The player's heel rests on this part of a hi-hat pedal, and the footboard hinges to it. Datum: its underside, below the hinge pin, y toward the toe.

1. The hinge pin is 5 mm in diameter and 70 mm long, at height 10. It must not turn or creep in this part.
2. The footboard has an ear on each side, from x ±26 to ±36 and 6 mm in radius, turning freely on the pin. Between the ears the board's edge lies 11 mm ahead of the pin.
3. A hairpin of 4 mm spring wire ties the pedal to the stand. Its arms run forward at x ±8, height 5. Its bend has a 6 mm inside radius, centred at y -46.5. An M4 screw with a 20 mm washer clamps it from below, without rattle.
4. The hinge pin brings up to 60 N down and 140 N forward.
5. A 2 mm sole is glued underneath.
6. The heel must not slide about on top.

Yearly need: 10,000.

The part needs a broad top, a bearing and a wire seat in one light piece. Aluminium A380, die-cast, drilled and painted, gives all three.

The body is 72 mm wide, 16 mm high and runs from 8 to 60 mm behind the pin. It is hollow from below with 3 mm side walls and a 3.5 mm top, 2.5 mm under the sunk field. A narrower nose fits between the footboard's ears, and its two cheeks are about 6 mm thick. Their holes are drilled and then reamed to 4.98 mm, so the pin is pressed in and the board turns on it.

The wire lies against ribs under the top. A threaded boss of 5.8 mm radius stands inside its bend and locates it. The boss stops 0.2 mm short of the wire's lower face, so the washer clamps wire and not boss. A slot in the nose lets both arms out.

On top, a field sunk by 1 mm leaves raised ribs across the foot's direction for grip.

CAD program (CadQuery, mm):

```python
"""Heel plate."""

from math import radians, tan
import cadquery as cq

WALL = 3
ROUND = 0.8
DRILL_SLOPE = tan(radians(31))
SOLE_T = 2
HINGE_H = 10
AXLE_SEAT = 4.98
BOARD_T = 6
HEEL_HALF = 36
PANEL_DEPTH = 1
HEEL_BACK, HEEL_FRONT, HEEL_H, HEEL_DRAFT, KNUCKLE_HALF, CHEEK = -60, -8, 16, 2, 25, 5.5
HEEL_FIELD, HEEL_RIBS, HEEL_SHORT_RIB = (62, 42), (-17, -25, -51), -43
STAY_D, STAY_Z, STAY_HALF = 4, 7, 8
STAY_AT = -46.5
STAY_PLAY = 0.2
STAY_TAP = 7.8
STAY_DRILL = 9
STAY_SEAT = STAY_Z - SOLE_T - STAY_D / 2
STAY_BEND = STAY_HALF - STAY_D / 2


def heel_casting():
    """Origin on its underside, below the hinge pin."""
    nose, field = BOARD_T + 1, (HEEL_BACK + HEEL_FRONT) / 2

    outline = cq.Sketch().rect(2 * HEEL_HALF, HEEL_FRONT - HEEL_BACK).vertices().fillet(4)
    heel = (
        cq.Workplane(origin=(0, field, 0))
        .placeSketch(outline)
        .extrude(HEEL_H, taper=HEEL_DRAFT)
        .faces(">Z").edges().fillet(2.5)
    )

    knuckle_l = 2 * nose + 5
    knuckle = (
        cq.Workplane(origin=(0, nose - knuckle_l / 2, 0))
        .rect(2 * KNUCKLE_HALF + 1, knuckle_l)
        .extrude(HEEL_H, taper=HEEL_DRAFT)
    )
    heel = heel.union(knuckle).faces(">Z").edges(">Y").fillet(BOARD_T)

    throat_l = -2 * HEEL_FRONT + 4
    hollow = (
        cq.Sketch()
        .push([(0, field)])
        .rect(2 * (HEEL_HALF - WALL), HEEL_FRONT - HEEL_BACK - 2 * WALL)
        .reset()
        .push([(0, nose - WALL - 0.5 - throat_l / 2)])
        .rect(2 * (KNUCKLE_HALF - CHEEK), throat_l)
        .reset()
        .clean()
        .vertices()
        .fillet(2)
    )
    heel = heel.cut(
        cq.Workplane().placeSketch(hollow).extrude(HEEL_H - WALL - 0.5, taper=HEEL_DRAFT + 1)
    )

    # the hairpin's bend lies on these ribs, between boss and back wall
    rib_z, rib_h = STAY_SEAT + STAY_D, HEEL_H - WALL - STAY_SEAT - STAY_D
    spine_l = STAY_AT - HEEL_BACK - WALL / 2
    cross_rib = (
        cq.Workplane(origin=(0, STAY_AT, rib_z))
        .rect(2 * HEEL_HALF - WALL, WALL - 0.5)
        .extrude(rib_h, taper=-HEEL_DRAFT)
    )
    spine = (
        cq.Workplane(origin=(0, STAY_AT - spine_l / 2, rib_z))
        .rect(WALL - 0.5, spine_l)
        .extrude(rib_h, taper=-HEEL_DRAFT)
    )
    boss = (
        cq.Workplane(origin=(0, STAY_AT, STAY_SEAT + STAY_PLAY))
        .circle(STAY_BEND - STAY_PLAY)
        .extrude(HEEL_H - WALL - STAY_SEAT, taper=-HEEL_DRAFT)
    )
    heel = (
        heel.union(cross_rib).union(spine).union(boss)
        .faces("|Z")
        .filter(lambda f: HEEL_H - WALL - 1 <= f.Center().z <= HEEL_H - WALL)
        .edges()
        .fillet(ROUND)
    )

    notch = (
        cq.Workplane(origin=(0, nose, 0))
        .rect(2 * STAY_HALF + STAY_D + 2, 12)
        .extrude(STAY_SEAT + STAY_D + STAY_PLAY, taper=HEEL_DRAFT + 1)
    )
    heel = heel.cut(notch)

    floor = HEEL_H - PANEL_DEPTH
    panel = (
        cq.Workplane(origin=(0, field, floor))
        .rect(*HEEL_FIELD)
        .extrude(PANEL_DEPTH)
        .edges("|Z").fillet(2)
    )
    ribs = (
        cq.Workplane(origin=(0, 0, floor))
        .pushPoints([(0, y) for y in HEEL_RIBS])
        .slot2D(HEEL_FIELD[0] - 4, WALL)
        .extrude(PANEL_DEPTH)
    )
    short_ribs = (
        cq.Workplane(origin=(0, HEEL_SHORT_RIB, floor))
        .pushPoints([(side * (HEEL_FIELD[0] - 14) / 2, 0) for side in (-1, 1)])
        .slot2D(10, WALL)
        .extrude(PANEL_DEPTH)
    )
    return heel.cut(panel.cut(ribs).cut(short_ribs))


axle = (
    cq.Workplane("YZ", origin=(0, 0, HINGE_H))
    .circle(AXLE_SEAT / 2)
    .extrude(HEEL_HALF, both=True)
)
m4 = (
    cq.Workplane("XZ", origin=(0, STAY_AT, STAY_SEAT + STAY_PLAY))
    .polyline([
        (0, 0),
        (2, 0),
        (2, STAY_TAP),
        (1.65, STAY_TAP),
        (1.65, STAY_DRILL),
        (0, STAY_DRILL + 1.65 * DRILL_SLOPE),
    ])
    .close()
    .revolve(360, (0, 0, 0), (0, 1, 0))
)

result = heel_casting().cut(axle).cut(m4)
```
